On a pin-grinding fixture, a thin finger sets how far each pin sticks out. This rod carries the finger and slides to adjust it. Lengths are from the finger's step, which the pin touches; the rod lies behind it.
- Finger: spring steel strip, 1 mm thick, standing on edge. Its upper edge lies on the rod's axis, and it is joined to the rod from 10 to 16 mm behind the step.
- Guide: a 3.6 mm hole through an arm 10 mm wide, with a slot below it for the finger.
- An M4 screw in the middle of the arm locks the rod from above. Its tip is 3.2 mm across and presses with up to 1.25 kN.
- For the shortest pin the step stands 45 mm in front of the screw's axis, and the screw must still hold the rod.
- Grinding grit and coolant mist.
- 600 a year.

The length follows from the shortest pin. The rod starts 10 mm behind the step, so at 37 mm long it ends at 47 mm, 2 mm past the screw's axis. The tip has a radius of 1.6 mm and still lands fully on the rod.

A diameter of 3.5 mm leaves 0.1 mm in the guide hole, so the rod slides by hand. Both ends have 0.3 mm chamfers to enter it.

The finger is soldered into a slot 1.1 mm wide, which leaves 0.05 mm a side for the solder. The slot is 6.6 mm long, a little more than the 6 mm overlap, because its inner end is round from the cutter. It is cut from below only as far as the axis. The upper half stays whole, and that is where the locking screw presses.

The screw bears on a small spot again and again, so the rod is 42CrMo4, which dents less than mild steel. It is turned from bar, then slotted.

CAD program (CadQuery, mm):

```python
"""Stop rod. z = 0 is its front end, 10 mm behind the finger's step; z runs to the rear and +Y points down."""

import cadquery as cq

BREAK = 0.3
ROD_D = 3.5
ROD_L = 37
FINGER_T = 1
FINGER_LAP = 6
FINGER_PLAY = 0.05
ROD_SLOT_W = FINGER_T + 2 * FINGER_PLAY
ROD_SLOT_L = FINGER_LAP + 0.6

rod = cq.Workplane("XY").circle(ROD_D / 2).extrude(ROD_L).edges("%CIRCLE").chamfer(BREAK)

# the finger is soldered into this slot
slot = cq.Workplane("XZ").slot2D(2 * ROD_SLOT_L, ROD_SLOT_W, 90).extrude(-ROD_D)

result = rod.cut(slot)
```
